A push rod swivels on a steel ball that is bolted to a servo's plastic ear. This part carries the ball and centres its screw in the ear.

Datum: the ear's face on the ball's side, on the hole's axis.

- The ear is 2.5 mm thick. Its hole is 4.4 mm across and open to the ear's edge through a gap of up to 3.4 mm.
- A second bush fills the hole from the far face to mid-thickness.
- The case wall is 4.5 mm from the axis.
- The ball is 5 mm across and 4.6 mm wide over its end faces, which are 2.6 mm across. An M2 screw passes through everything.
- The rod's eye, 7.6 mm across and 2 mm thick with 0.6 mm edge radii, leans up to 35 degrees on the ball without touching this part.
- Ball centre at most 5 mm above the datum.
- 50 N sideways at the ball's centre.
- 80 a year, used indoors.

Everything here is round about one axis, so it is turned from bar. Free-cutting C360 brass suits small batches and does not creep under the screw as plastic would.

The spigot is 4.35 mm across, a slip fit in the 4.4 mm hole and too wide for the 3.4 mm gap. It is 1.25 mm long, half the ear, so it meets the opposite bush and the screw clamps metal. A 6 mm flange, 0.6 mm thick, bears on the ear and stays 1.5 mm off the case wall.

Above the flange a cone narrows to 2.8 mm at a height of 1.8 mm. That puts the ball's centre 4.1 mm above the ear. At a 35 degree lean the eye's rounded edge passes the cone by about 0.1 mm; a straight post as wide as the flange would stop it.

The tip is the weakest section. 50 N x 2.3 mm over a 2.8 mm ring with a 2.1 mm bore gives about 78 MPa, which brass carries.

The model, in FreeCAD:

```python
"""Ball seat."""

import FreeCAD as App
import Part
from FreeCAD import Vector

EAR_T = 2.5
EAR_HOLE = 4.4
BUSH_D, BUSH_FLANGE, BUSH_SPIGOT_D, BUSH_SPIGOT_L, BUSH_BORE, BUSH_CHAMFER = 6, 0.6, EAR_HOLE - 0.05, EAR_T / 2, 2.1, 0.3
SEAT_H, SEAT_TIP_D = 1.8, 2.8


def bush_profile(seat):
    """Radius and height from the spigot's end to the top; the flange bears on the ear at z = 0."""
    spigot = BUSH_SPIGOT_D / 2
    outside = [(spigot - BUSH_CHAMFER, -BUSH_SPIGOT_L), (spigot, BUSH_CHAMFER - BUSH_SPIGOT_L), (spigot, 0), (BUSH_D / 2, 0), (BUSH_D / 2, BUSH_FLANGE)]
    return outside + [(SEAT_TIP_D / 2, SEAT_H)] * seat


outside = bush_profile(True)
bore = BUSH_BORE

profile = [(bore / 2, outside[0][1]), *outside, (bore / 2, outside[-1][1])]
points = [Vector(r, 0, z) for r, z in profile]
face = Part.Face(Part.makePolygon(points + points[:1]))

result = face.revolve(Vector(0, 0, 0), Vector(0, 0, 1), 360)
Part.show(result)
```
